This outer panel covers the right flank of a robot's battery bay and shuts the electronics bay above it from below, against rain and spray. Heights are from the ground and lengths from the robot's middle: it lies on a flat frame sheet with M5 threads at 130 to each side, 280 high, and 122 to each side, 172 high; a foam gasket 2.2 mm thick on that sheet rings the battery's opening, 111 to each side and up to 233, and a stiff hatch over it must squeeze the foam by about 30%. A removable door hangs 16 mm outside the frame sheet on two M5 screws, 60 to each side and 268 high; bulkheads 151 to each side end 15 mm outside the sheet; beyond 155 the panel runs on behind the body's skirts, whose lower edges fall from 243 high there to 232 at 312, and above the steered tyres, which rise to about 212; total length may be 640 mm, and 60 are needed a year.

The panel's own thickness can set the gasket's squeeze if the hatch stops on it. With 1.52 mm sheet and about 0.07 mm of powder on each face the foam goes from 2.2 to 1.66, or 25%. That is short of the 30% asked, so the foam must be 2.4 mm thick, which gives 31%; no spacers are needed. The model still has the foam at 2.2 mm. Steel in that gauge stays flat under the hatch, so I laser-cut it and powder coat it white.

The window is 224 mm wide and reaches 234 high, 1 mm clear of the gasket all round. It runs out through the lower edge, which leaves a leg on each side for the hatch's screws. Left as the window cuts it, each leg would end 125 mm high in a sharp 29° point, beside the opening where hands reach in for the battery. I round it to a 2 mm radius, and the leg ends at 130.

At 300 mm one flange turns out by 15 mm to the bulkheads' edge and closes the bay's floor. Two 7.1 mm holes take clinched standoffs for the door. Strips reach out to 309 mm on both sides, with their lower edge at 221.

The model, in build123d:

```python
"""Right side, lying flat: x runs along the robot from its middle, y is the height from the ground, z points outward from the frame sheet."""

import math
from build123d import *

THIN = 1.52
SKIN = 1.9
SKIN_R = 2.0
CLEAR = {3: 3.4, 4: 4.5, 5: 5.5, 6: 6.6, 8: 9.0}
STANDOFF_D = 7.1  # self-clinching, M4 and M5
SEAM_X = 155
BAY_SCREWS = [(x, 268) for x in (-60, 60)]
BELLY_Z = 124
BELLY_X = 110
TUB_Y = 254
TUB_T = SKIN
SIDE_Y = TUB_Y + TUB_T
SIDE_SCREWS = [(x, 280) for x in (-130, 130)]
HATCH_Z, SILL_Z = 172, 300
HATCH_SCREWS = [(x, HATCH_Z) for x in (-122, 122)]
HATCH_SEAL = (8, 2.2)
BOND_STUD = (-50, 280)
BULKHEAD_Y = 271
BATTERY = (200, 440, 96)
DOWN = (Align.CENTER, Align.CENTER, Align.MAX)
CUT = Mode.SUBTRACT


def path(points, closed=True):
    """A wire through corners (x, y) or (x, y, radius)."""
    corners, edges, stops = [Vector(p[0], p[1]) for p in points], [], []
    for k, (p, at) in enumerate(zip(points, corners)):
        if len(p) < 3 or not p[2] or not closed and k in (0, len(points) - 1):
            stops.append((at, None, at))
            continue
        a, b = (corners[k - 1] - at).normalized(), (corners[(k + 1) % len(points)] - at).normalized()
        half = math.acos(a.dot(b)) / 2
        stops.append((at + a * (p[2] / math.tan(half)), at + (a + b).normalized() * (p[2] / math.sin(half) - p[2]), at + b * (p[2] / math.tan(half))))
    for k, (start, middle, end) in enumerate(stops):
        if middle is not None:
            edges.append(Edge.make_three_point_arc(start, middle, end))
        onward = stops[(k + 1) % len(stops)][0]
        if (closed or k + 1 < len(stops)) and (onward - end).length > 1e-6:
            edges.append(Edge.make_line(end, onward))
    return Wire(edges)


def outline(points, plane=Plane.XY):
    """The face inside those corners, looking along the plane's normal."""
    face = Face(path(points))
    return plane * (face if face.normal_at().Z > 0 else -face)


def mirrored(half):
    """A whole outline from its half at x >= 0."""
    return [*half, *[(-p[0], *p[1:]) for p in reversed(half) if p[0]]]


def fold(points, t, r):
    """The section of a folded sheet: one of its faces runs through the points, the metal lies on their left."""
    at = [Vector(p[0], p[1]) for p in points]
    ways = [(b - a).normalized() for a, b in zip(at, at[1:])]
    near, far = [], []
    for k, p in enumerate(at):
        a, b = ways[max(k - 1, 0)], ways[min(k, len(ways) - 1)]
        q = p + Vector(-a.Y - b.Y, a.X + b.X) * (t / (1 + a.dot(b)))
        turn = a.cross(b).Z
        near.append((p.X, p.Y, 0 if abs(turn) < 1e-9 else r + t * (turn > 0)))
        far.append((q.X, q.Y, 0 if abs(turn) < 1e-9 else r + t * (turn < 0)))
    return near + far[::-1]


def level(z, up=1):
    """A level plane; seen from below, its y is turned round."""
    return Plane((0, 0, z), (1, 0, 0), (0, 0, up))


def holes(plane, spots, d, depth):
    with Locations(plane), Locations(*spots):
        Cylinder(d / 2, depth, align=DOWN, mode=CUT)


def rounded(x, y, r):
    return [(x[0], y[0], r), (x[1], y[0], r), (x[1], y[1], r), (x[0], y[1], r)]


def battery_window(out=0):
    x = BATTERY[0] / 2 + 3 + out
    return rounded((-x, x), (BATTERY_Z - 0.5 - out, BATTERY_Z + BATTERY[2] + 3 + out), 3 + out / 2)


BATTERY_Z = BELLY_Z + TUB_T
window = True

half = [(BELLY_X + 1, BELLY_Z - 1, 2), (SEAM_X - 3, 196, 2), (SEAM_X - 1, 221, 2), (309, 221, 2), (309, 250, 4), (SEAM_X, 268, 10), (SEAM_X, SILL_Z - 10)]
sill = [(SILL_Z - 10, 0), (SILL_Z, 0), (SILL_Z, BULKHEAD_Y - SIDE_Y)]  # shuts the bay from below
with BuildPart() as p:
    extrude(outline(mirrored(half)), THIN)
    extrude(outline(fold(sill, THIN, SKIN_R), Plane.YZ), SEAM_X, both=True)
    holes(level(THIN), SIDE_SCREWS, CLEAR[5], THIN)
    if window:  # the battery's way in
        extrude(outline(battery_window(HATCH_SEAL[0] + 1)), THIN, mode=CUT)
        fillet([e for e in p.edges() if e.center().Y < BELLY_Z + 2], 2)  # the legs' tips, beside the hands' way in
        holes(level(THIN), HATCH_SCREWS, CLEAR[5], THIN)
        holes(level(THIN), BAY_SCREWS, STANDOFF_D, THIN)
    else:  # for the left panel only: a slot and an earth stud's hole, not cut here
        with BuildSketch():
            with Locations((32, 230)):
                SlotOverall(22, 5)
        extrude(amount=THIN, mode=CUT)
        holes(level(THIN), [BOND_STUD], 4, THIN)

result = p.part
```
